- Function: hold down the wave spring that preloads a motor's rear ball bearing.
- Datum: the bearing's axis and the end face of its housing.
- Spring: 21.6 mm outside, 17 mm inside, pushing outward with up to 105 N against this part.
- Housing: three M2.5 threads on a 13.8 mm radius, 120° apart; the recess around the face is 35.2 mm across.
- A 7 mm shaft turns through the middle.
- The encoder's deck lies 4.5 mm above the face; part and screw heads (2.1 mm high) must stay below it.
- Temperature about 105 °C, dry.
- Quantity: 5,000 a year.

The load is small, 35 N a screw, and the part only has to be flat, so it is a plain washer stamped from sheet: pierced, then blanked, with no bends.

I choose 1.5 mm 5052-H32 aluminium. With 2.1 mm screw heads the stack is 3.6 mm high and leaves 0.9 mm under the encoder's deck.

The hole is 14 mm. That covers the whole width of the spring, whose inside is 17 mm, and leaves 3.5 mm round the 7 mm shaft. The outside is 34 mm, which drops into the 35.2 mm recess with 0.6 mm to spare and leaves 1.75 mm of metal outside the 2.9 mm screw holes.

The model, in CadQuery:

```python
"""Rear retainer."""

import cadquery as cq

RETAINER_D, RETAINER_ID, RETAINER_T, RETAINER_SCREW_R = 34, 14, 1.5, 13.8
POST_ANGLE = 30
M25_HOLE = 2.9

result = (
    cq.Workplane("XY")
    .circle(RETAINER_D / 2)
    .circle(RETAINER_ID / 2)
    .polarArray(RETAINER_SCREW_R, POST_ANGLE, 360, 3)
    .circle(M25_HOLE / 2)
    .extrude(RETAINER_T)
)
```
